Non-return valves in the dampers of an artificial leg each have a 4 mm steel ball in a round space 5.2 mm across and 7.45 mm long. The ball closes a 2.6 mm hole at one end, the datum, and should lift by 1.2 mm and no further. A spring 3.3 mm outside and 3.9 mm long when shut pushes it back. The part wanted here stops the ball, holds the spring's far end, and rests on the other end of the space, round a second 2.6 mm hole, through which the flow goes on. It works in oil, one of the valves in air, at every step; 1,500 a year.

A lifted ball must not plug the way out, so it has to rest on something that oil can get through.

I make a small cup, 5.1 mm across and 3.67 mm high, with a 3.4 mm bore for the spring. The ball lands on the bore's rim. From the space's length I take the ball centre's height over its seat (1.52 mm), the lift (1.2 mm) and the centre's height over the rim (1.05 mm), and that leaves the 3.67 mm. So the cup's height sets the lift, and it is the size to hold.

Two crossed slots, 1.5 mm wide, cut the wall down to 1 mm from the base. The flow passes round the ball, in through these four gaps and out through a 2.6 mm hole in the 0.6 mm floor. The ring below the slots holds the four posts together.

Stainless steel 303 turns well at this size and takes the ball's knocks.

The part in build123d (millimetres):

```python
"""Ball cage. Its base, at z = 0, rests on the end of the space away from the ball's seat; z runs toward that seat, the brief's datum, which lies at z = 7.45."""

import math
from typing import NamedTuple
from build123d import *

LEAD = 0.3
DRILL_POINT = 140
PORT_D = 2.6
BALL_D = 4
BALL_LIFT = 1.2
SEAT_D = 5.2
CHECK_WIRE = 0.25
CHECK_OD = 3.3
CHECK_FITTED = 3.9
CAGE_BORE, CAGE_FLOOR, CAGE_SLOT, CAGE_FOOT = 3.4, 0.6, 1.5, 1
ON_SEAT, ON_SPRING, ON_CAGE = (math.sqrt(BALL_D**2 - d**2) / 2 for d in (PORT_D, CHECK_OD - 2 * CHECK_WIRE, CAGE_BORE))
CHECK_L = ON_SEAT + ON_SPRING + CHECK_FITTED + CAGE_FLOOR
CAGE_H = CHECK_L - ON_SEAT - BALL_LIFT - ON_CAGE
DOWN = (0, 0, -1)


def half_section(points):
    """Half a section through (radius, height) points; a third number is the radius of the arc that ends there."""
    points = [(0, points[0][1]), *points, (0, points[-1][1])]
    edges = []
    for a, b in zip(points, points[1:] + points[:1]):
        p, q = Vector(a[0], 0, a[1]), Vector(b[0], 0, b[1])
        if len(b) > 2:
            sag = math.copysign(abs(b[2]) - math.sqrt(b[2] ** 2 - (q - p).length ** 2 / 4), b[2])
            edges.append(Edge.make_three_point_arc(p, (p + q) / 2 + Vector((q - p).Z, 0, -(q - p).X).normalized() * sag, q))
        elif (q - p).length > 1e-6:
            edges.append(Edge.make_line(p, q))
    return Face(Wire(edges))


class Hole(NamedTuple):
    """One cut from the mouth `at`: drill, flat (bottom), ream, bore, tap, sink (90 degrees) or cone (a seal's lead-in)."""
    kind: str
    at: tuple
    along: tuple
    d: float
    depth: float
    pitch: float = 0


class Turned(NamedTuple):
    """Outline from bottom to top, holes on the axis, a bored recess from one end, inner grooves (d, from, to) and outer threads (d, pitch, from, to)."""
    outside: list
    holes: list = []
    recess: list = []
    grooves: list = []
    threads: list = []


def sunk(at, along, d, lead=LEAD):
    return [Hole("sink", at, along, d + 2 * lead, d / 2 + lead)] if lead else []


def drilled(at, along, d, depth, lead=0, kind="drill"):
    return [Hole(kind, at, along, d, depth), *sunk(at, along, d, lead)]


def drill(holes):
    """Cuts holes into the piece that is being built."""
    for hole in holes:
        r = hole.d / 2
        point = r / math.tan(math.radians(DRILL_POINT / 2)) if hole.kind == "drill" else 0
        outline = {"sink": [(r + 0.5, -0.5), (max(r - 5.5, 0), min(r, 5.5))], "cone": [(r, 0), (0, hole.depth)]}.get(hole.kind, [(r, 0), (r, hole.depth), (0, hole.depth + point)])
        add(Plane(hole.at, z_dir=hole.along).location * Solid.revolve(half_section(outline), 360, Axis.Z), mode=Mode.SUBTRACT)


def turn(shape):
    """Revolves a turned shape into the piece that is being built."""
    revolve(half_section(shape.outside), Axis.Z)
    if shape.recess:
        revolve(half_section(shape.recess), Axis.Z, mode=Mode.SUBTRACT)
    for d, z0, z1 in shape.grooves:
        revolve(half_section([(d / 2, z0), (d / 2, z1)]), Axis.Z, mode=Mode.SUBTRACT)
    drill(shape.holes)


def bar(d, z0, z1, low=LEAD, high=LEAD):
    """A length of one diameter with chamfered ends."""
    return [*([(d / 2 - low, z0)] if low else []), (d / 2, z0 + low), (d / 2, z1 - high), *([(d / 2 - high, z1)] if high else [])]


def block(x0, x1, y0, y1, z0, z1):
    return Solid.make_box(x1 - x0, y1 - y0, z1 - z0, Plane((x0, y0, z0)))


CAGE = Turned(bar(SEAT_D - 0.1, 0, CAGE_H, 0.1, 0.1), drilled((0, 0, CAGE_H), DOWN, CAGE_BORE, CAGE_H - CAGE_FLOOR, kind="flat") + drilled((0, 0, CAGE_H), DOWN, PORT_D, CAGE_H + 1))

with BuildPart() as cage:
    turn(CAGE)
    with PolarLocations(0, 2, angular_range=180):
        add(block(-SEAT_D, SEAT_D, -CAGE_SLOT / 2, CAGE_SLOT / 2, CAGE_FOOT, CAGE_H), mode=Mode.SUBTRACT)

result = cage.part
```
